Design the pressure tube of an exchangeable battery pod for an underwater vehicle.

- Outside pressure: 3.0 MPa at 300 m; proof test at 4.5 MPa.
- It slides into two round seats of 108.75 mm.
- Contents: a battery in a 94.6 mm aluminium sleeve, whose heat must pass through the tube to the water. With its spacer and cushion it fills 294 mm between the end caps.
- Each cap enters 33 mm. Its collar, which fills the tube's first 12 mm, is 100.5 mm in diameter. Its sealing part is 98.9 mm in diameter, with two O-rings of 3.5 mm cord that stand out to 100.4 mm when free. The grooves lie 17 to 30 mm from the tube's end.
- Each cap has four radial M4 threads at 90°, 7.5 mm from the tube's end. The O-rings must pass these places undamaged, and screw heads must not stop the pod sliding.
- Sea water, 0 to 40 °C.
- Yearly need: 30.

The length is 294 + 2 x 33 = 360 mm. Standard 6061-T6 tube of 107.95 x 6.35 mm suits both sides: it has 0.8 mm play in the seats, and its 95.25 mm bore lies only 0.3 mm from the battery's sleeve, so heat crosses a thin gap. Hard anodising protects it from the sea.

Both ends are bored to 99 mm for the seals, which leaves 4.475 mm of wall. Hoop stress there is 3 x 107.95/(2 x 4.475) = 36 MPa, or 54 MPa at proof, well under the yield of 240. Outside pressure can also buckle a tube: a long one with this thin wall throughout would give way at 2 x 69,000/(1 - 0.33²) x (4.475/103.5)³ = 12.5 MPa, 2.8 times the proof pressure, and this one is short and mostly thicker.

The first 12 mm is bored wider, to 100.6 mm, for the cap's collar. A free O-ring just clears that, so it passes the screw holes without being cut. A ramp 3 mm long then squeezes it gently into the sealing bore. The holes lie outside the seals, where water stands on both sides of the wall. They are countersunk so that the heads lie flush and the pod slides.

CAD program (CadQuery, mm):

```python
"""Pod tube."""

import cadquery as cq

CLEAR = {2: 2.4, 2.2: 2.6, 2.9: 3.4, 3: 3.4, 4: 4.5, 4.2: 4.5, 5: 5.5, 8: 9}  # clearance holes
LEAD_IN = 0.5
FRAME_T = 15
POD_D, POD_BORE, POD_SEAL, POD_LENGTH = 107.95, 95.25, 99, 360
MOUTH, MOUTH_DEPTH, SEAL_RAMP, SEAL_DEPTH = 0.8, 12, 3, 36  # the wide mouth lets the O-rings pass the screw holes
RADIAL_Z = FRAME_T / 2
RADIAL_ANGLES = (0, 90, 180, 270)
CSK_D = 9
CSK_SINK = 0.3


def section(points):
    """Half the section (radius, z) of a round piece."""
    return cq.Workplane("XZ").polyline(points).close()


def radial(piece, angle, radius, z):
    """A piece put on a round face, with its z pointing out."""
    return (
        piece.rotate((0, 0, 0), (0, 1, 0), 90)
        .translate((radius, 0, z))
        .rotate((0, 0, 0), (0, 0, 1), angle)
    )


def mouth_profile(bore, seal):
    """A tube's bore (radius, depth), from its end inward."""
    r = seal / 2
    return [
        (r + MOUTH + LEAD_IN, 0),
        (r + MOUTH, LEAD_IN),
        (r + MOUTH, MOUTH_DEPTH),
        (r, MOUTH_DEPTH + SEAL_RAMP),
        (r, SEAL_DEPTH),
        (bore / 2, SEAL_DEPTH + 2),
    ]


d = POD_D
length = POD_LENGTH

end = [(d / 2, LEAD_IN), (d / 2 - LEAD_IN, 0), *mouth_profile(POD_BORE, POD_SEAL)]
tube = section(end + [(r, length - z) for r, z in reversed(end)]).revolve(360, (0, 0, 0), (0, 1, 0))

cone = (CSK_D - CLEAR[4]) / 2
screw = section(
    [(0, 1), (CSK_D / 2 + 1, 1), (CLEAR[4] / 2, -cone), (CLEAR[4] / 2, -8), (0, -8)]
).revolve(360, (0, 0, 0), (0, 1, 0))

for z in (RADIAL_Z, length - RADIAL_Z):
    for a in RADIAL_ANGLES:
        tube = tube.cut(radial(screw, a, d / 2 - CSK_SINK, z))

result = tube
```
